The screed's auger is a steel tube, 120 outside and 114 inside. Its undriven end needs a shaft to run in a bearing; 60 a year.

Datum: the end of the tube, measuring outward. The bearing is a stock pillow-block insert with a 35 bore. Its centre is at 68, its inner ring runs from 50.5 to 93.4, and grub screws lock it to the shaft. The housing ends at 125. Inside the tube, two 12 mm steel discs will hold the shaft, one flush with the end and one whose far face lies 152 in. Their bores will be cut to suit you.

It turns at 200 rpm. A stone jammed near this end loads the bearing with about 2.3 kN; no drive torque passes. The bearing sits in grout and will be changed on site, often rusted on.

The bearing sets the journal, and the rest follows from keeping the shaft straight. I turn it from 45 mm bright bar in S355, whose surface can stay as bought where it passes through the discs. Both discs are welded to it, 140 mm apart, so they hold it in line with the tube. It runs 160 into the tube, 8 past the inner disc, which leaves room for the weld.

A shoulder at 50.5 locates the inner ring. The journal is 34.98, so the bearing slides on, and it ends at 101.4, 8 beyond the ring and well inside the housing.

At the tube's end 2.3 kN acts on a 68 mm lever: 156 N m, or 17 MPa in 45 mm bar, so plain structural steel is enough. For a rusted bearing, the end is tapped M12, 20 deep, to take a puller.

CAD program (build123d, mm):

```python
"""Idle stub."""

from functools import cache
from build123d import *

AUGER_TO = 1215
AUGER_CAP_T = 12
CAP_SPAN = 140
STUB_D = 45
JOURNAL = 35
PILLOW_X = (-1140, 1283)
PILLOW_SHORT = 17.5
PILLOW_RING = 42.9
METRIC = {3: (0.5, 5.5, 2, 2.4, 7, 0.5), 5: (0.8, 8, 3.5, 4.7, 10, 1), 6: (1, 10, 4, 5.2, 12, 1.6), 8: (1.25, 13, 5.3, 6.8, 16, 1.6), 10: (1.5, 16, 6.4, 8.4, 20, 2),
          12: (1.75, 18, 7.5, 10.8, 24, 2.5), 14: (2, 21, 8.8, 12.8, 28, 2.5), 16: (2, 24, 10, 14.8, 30, 3), 20: (2.5, 30, 12.5, 18, 37, 3), 24: (3, 36, 15, 21.5, 44, 4)}
DOWN = (0, 0, -1)
LEFT = (1, 0, 0)
AFT = (0, 1, 0)
STANDING = (Align.CENTER, Align.CENTER, Align.MIN)


def toward(at, way, x=None):
    """A place whose z axis points that way."""
    return Location(Plane(origin=at, z_dir=way, x_dir=x or (AFT if abs(way[0]) > 0.9 else LEFT)))


def turned(*corners, mode=Mode.ADD):
    """Revolves the half section (diameter, z) about z; a third number chamfers that corner."""
    points, section = [Vector(c[0] / 2, 0, c[1]) for c in corners], []
    for corner, before, point, after in zip(corners, points[-1:] + points, points, points[1:] + points[:1]):
        section += [point + (p - point).normalized() * corner[2] for p in (before, after)] if len(corner) > 2 else [point]
    revolve(Face(Wire.make_polygon(section)), Axis.Z, mode=mode)


def boss(d, at, way, length, mode=Mode.ADD):
    with Locations(toward(at, way)):
        Cylinder(d / 2, length, align=STANDING, mode=mode)


def bore(d, at, way, depth):
    boss(d, at, way, depth, Mode.SUBTRACT)


def drilled(d, at, way, depth):
    """A blind hole with the drill's point."""
    bore(d, at, way, depth)
    with Locations(toward(at, way) * Pos(0, 0, depth)):
        Cone(d / 2, 0, 0.3 * d, align=STANDING, mode=Mode.SUBTRACT)


def tapped(d, at, way, depth):
    """A blind thread, drilled three pitches deeper."""
    bore(d, at, way, depth)
    drilled(d - METRIC[d][0], at, way, depth + 3 * METRIC[d][0])


IDLE_SHOULDER = PILLOW_X[1] - PILLOW_SHORT - AUGER_TO
STUB_IN = CAP_SPAN + AUGER_CAP_T + 8


@cache
def make_idle_stub():
    end = IDLE_SHOULDER + PILLOW_RING + 8
    with BuildPart() as stub:
        turned((0, -STUB_IN), (STUB_D, -STUB_IN, 1), (STUB_D, IDLE_SHOULDER, 1), (JOURNAL - 0.02, IDLE_SHOULDER), (JOURNAL - 0.02, end, 1.5), (0, end))
        tapped(12, (0, 0, end), DOWN, 20)  # for a puller
    return stub.part


result = make_idle_stub()
```
